The high-voltage generator of an ionizing bar is to be a potted unit that can be exchanged. You design its case; V-0, 3,000 a year.

Origin: midway between its two mounting screws, on the plastic rims it stands on.
- **Screws:** 2.2 mm, along y, at x = ±157, z = 6.5, into posts with faces at y = 5.5.
- **Board:** 284 × 17.6 × 1 mm, from x = −137 to 147, underside at z = 4. Leads stick out 1.2 mm below, parts 10.8 mm above. Resin must surround all of it.
- **Output:** a rigid 2 mm pin, soldered to the board, at y = 0, z = 13.8, ends at x = 157. It carries 8.6 kV, and a booted socket on a 3 mm lead plugs onto it.
- **Room:** 26 mm wide up to z = 13.5, then a half round of 13 mm radius.

Expect up to 90 °C at the wall.

At 90 °C ABS would be close to softening, so the case is polycarbonate, V-0, injection moulded with 1.5 mm walls and 1° of draft. It is an open tray, 300 × 22 mm and 18.5 mm high. That clears the round crown and leaves 2.7 mm above the tallest part for resin and a rim.

The rigid output pin decides the length. It must pass through the end wall, so the board goes in 9.5 mm to the left and then slides right. The inside, 297 mm long, has room for that.

Five pairs of ribs, 2.5 mm high, carry the board's edges, so that resin can flow underneath.

A tube with a 6 mm bore stands 22 mm out from the end wall round the pin. The pin's tip lies 15 mm inside its mouth, away from fingers and from other parts.

Each end has an ear 1.6 mm thick with an open 2.7 mm fork. The fork takes up differences in length between the posts.

CAD program (CadQuery, mm):

```python
"""Generator case; z = 0 lies 43.5 mm (RIM_Z) below the rims that it stands on."""

from math import radians, tan
import cadquery as cq

DRAFT, BORE_DRAFT, PLAY, BOND = 1, 0.6, 0.3, 0.05
RIM_Z = 43.5
PIN_D = 2
CASE_SIZE = (300, 22)
CASE_TOP = 62
CASE_WALL = 1.5
CASE_R = 2.3
EAR_SPAN, EAR_REACH, EAR_HEIGHT = 314, 3.5, 8
RESTS, REST_PITCH, REST_SIZE = 5, 60, (1.1, 2.8)  # pairs of ribs under the board
OUTPUT_Z = 57.3
SHROUD_BORE, SHROUD_LENGTH = 6, 22  # the output pin lies deep in this tube
GENERATOR_WIDTH = 17.6
GENERATOR_Z = 47.5
BOARD = 1.6
BOARD_HOLE_D = 2.7
CONTROL_Y = 5.5
POST_Z = 50


def lean(height, angle=DRAFT):
    return height * tan(radians(angle))


def case_form(inset=0):
    """The outside of the generator's case or, a wall further in, its room."""
    outline = (
        cq.Sketch()
        .rect(*(size - 2 * inset for size in CASE_SIZE))
        .vertices()
        .fillet(CASE_R + 0.5 - inset)
    )
    return (
        cq.Workplane("XY", origin=(0, 0, CASE_TOP))
        .placeSketch(outline)
        .extrude(RIM_Z + inset - CASE_TOP, taper=DRAFT)
        .faces("<Z")
        .edges()
        .fillet(CASE_R - inset)
    )


outside, room = case_form(), case_form(CASE_WALL)
root, tip = CASE_SIZE[0] / 2 - CASE_WALL / 2, CASE_SIZE[0] / 2 + SHROUD_LENGTH

# forked ears
ears = (
    cq.Workplane("XZ", origin=(0, CONTROL_Y + BOARD, POST_Z))
    .rect(EAR_SPAN + 2 * EAR_REACH, EAR_HEIGHT)
    .extrude(BOARD)
    .edges("|Y")
    .fillet(1.5)
    .rarray(EAR_SPAN + 2 * EAR_REACH, 1, 2, 1)
    .slot2D(2 * (EAR_REACH + PLAY) + BOARD_HOLE_D, BOARD_HOLE_D)
    .cutBlind(BOARD)
)

rests = (
    cq.Workplane("XY", origin=(0, 0, RIM_Z + CASE_WALL))
    .rarray(REST_PITCH, GENERATOR_WIDTH, RESTS, 2)
    .rect(*REST_SIZE)
    .extrude(GENERATOR_Z - RIM_Z - CASE_WALL, taper=DRAFT)
)

shroud = (
    cq.Workplane("YZ", origin=(root, 0, OUTPUT_Z))
    .circle(SHROUD_BORE / 2 + CASE_WALL)
    .extrude(tip - root, taper=BORE_DRAFT)
)

case = (
    outside.union(ears)
    .cut(room)
    .union(rests)
    .union(shroud)
    .copyWorkplane(cq.Workplane("YZ", origin=(tip, 0, OUTPUT_Z)))
    .circle(SHROUD_BORE / 2 + lean(SHROUD_LENGTH, BORE_DRAFT))
    .cutBlind(-SHROUD_LENGTH, taper=BORE_DRAFT)
    .copyWorkplane(cq.Workplane("YZ", origin=(CASE_SIZE[0] / 2, 0, OUTPUT_Z)))
    .circle(PIN_D / 2 + 2 * BOND)
    .cutBlind(-2 * CASE_WALL)
)

result = case
```
